Each low-voltage coil is wound from copper foil 960 mm wide. The foil starts on this conductor, which then leads 3007 A out to the neutral bar.

Datum: the leg's axis and the foil's lower edge.
- The foil is welded on over its full width. The tube under the coil has its surface 135 mm from the axis.
- Above the coil, a ring ends at 1010 mm and an earthed clamp begins at 1050 mm; its outer face is 208 mm out. Another lead crosses this space between 1016 and 1026 mm, then rises 245 mm out.
- The neutral bar, 120 mm high, lies against the inward side of this part, 227 mm out, from 1060 to 1180 mm. A further lap needs the same face up to 1252 mm.

The upper yoke is put in afterwards from above. Fault: 51 kA, 2 s. Three per unit, 450 a year.

The conductor has to climb beside the foil, slip out under the clamp and climb again. I bend it from one copper bar, 120 × 10 mm, with two right-angle bends and no joint inside the coil. It runs at 2.5 A/mm² and warms by about 22 K in the fault.

The first leg lies on the tube, from the foil's lower edge upward, so the whole 960 mm can be welded.

The level part has little room. Between the other lead at 1026 mm and the clamp at 1050 mm it runs from 1034 to 1044 mm: 8 mm from the lead and 6 mm from the clamp.

The second leg stands with its inward face 227 mm out, flat on the neutral bar, and ends at 1252 mm. It keeps 8 mm from the neighbouring riser and leaves the space over the leg open for the yoke. The inside bend radius is 12 mm.

CAD program (OpenSCAD, mm):

```openscad
// Star lead.

$fn = 96;

BASE_H = 110;
PACKETS = [[250, 35], [230, 60], [200, 83], [160, 102], [110, 117]];  // strip width, and depth from the middle
CORE_W = PACKETS[0][0];
WINDOW = 1080;
FOOT = [640, 100, 60];
FOOT_PAD_T = 10;
CLAMP_Z = BASE_H + FOOT[2];
CORE_Z = CLAMP_Z + FOOT_PAD_T + CORE_W + WINDOW / 2;
CLAMP = [1380, 230, 85];
BLOCK = [70, 60, 40];
RING_T = 32;
CLAMP_GAP = 2 * (CORE_Z - CLAMP_Z - CLAMP[1]);
COIL_H = CLAMP_GAP - 2 * (BLOCK[2] + RING_T);
FORMER_D = [264, 270];
LV_FOIL = [960, 1.1];
RISER_CLEAT = [1230, 70];
RISER_CLEAT_V = 52;
BAR_W = 120;
BAR_T = 10;
BAR_R = 12;
BAR_GAP = 8;
RISER_X = 250;
START_X = (FORMER_D[1] + BAR_T) / 2;
LEAD_PITCH = BAR_T + BAR_GAP;

function row(count, pitch, middle = 0) =
    [for (k = [0 : count - 1]) middle + (k - (count - 1) / 2) * pitch];

function way(a, b) = (b - a) / norm(b - a);
function left(v) = [-v[1], v[0]];

// The points round a square bend at p, on the left (side = 1) or right (side = -1) of the line.
function bend(p, before, after, side, thick, radius) =
    let (
        middle_r = radius + thick / 2,
        centre = p + (after - before) * middle_r,
        r = middle_r - side * sign(left(before) * after) * thick / 2,
        steps = $fn / 4
    )
    [for (k = [0 : steps])
        let (a = 90 * k / steps)
        centre + r * (before * sin(a) - after * cos(a))];

function face(line, side, thick, radius) =
    let (last = len(line) - 1)
    [
        line[0] + left(way(line[0], line[1])) * side * thick / 2,
        for (i = [1 : last - 1])
            each bend(line[i], way(line[i - 1], line[i]), way(line[i], line[i + 1]), side, thick, radius),
        line[last] + left(way(line[last - 1], line[last])) * side * thick / 2
    ];

// The section of a sheet folded square along its middle line, with that inside radius.
module folded(line, thick, radius) {
    right_face = face(line, -1, thick, radius);
    polygon(concat(
        face(line, 1, thick, radius),
        [for (i = [len(right_face) - 1 : -1 : 0]) right_face[i]]
    ));
}

CLAMP_TOP = CORE_Z + CLAMP_GAP / 2 + CLAMP[1];
COIL_TOP = CORE_Z + COIL_H / 2;
LEAD_Z = COIL_TOP + RING_T + (BLOCK[2] - LEAD_PITCH) / 2;
LAP_ZS = row(2, RISER_CLEAT[1], CLAMP_TOP - CLAMP[1] / 2 + RISER_CLEAT_V);  // the brazed laps lie in the riser cleat

// A bar through places [x, z]; its origin is the top of its coil.
module lv_lead(line) {
    rotate([90, 0, 0])
        linear_extrude(height = BAR_W, center = true)
            folded([for (p = line) [p[0], p[1] - COIL_TOP]], BAR_T, BAR_R);
}

x = START_X;
inset = LEAD_PITCH;

lv_lead([
    [x, CORE_Z - LV_FOIL[0] / 2],
    [x, LEAD_Z + inset],
    [RISER_X - inset, LEAD_Z + inset],
    [RISER_X - inset, LAP_ZS[1]]
]);
```
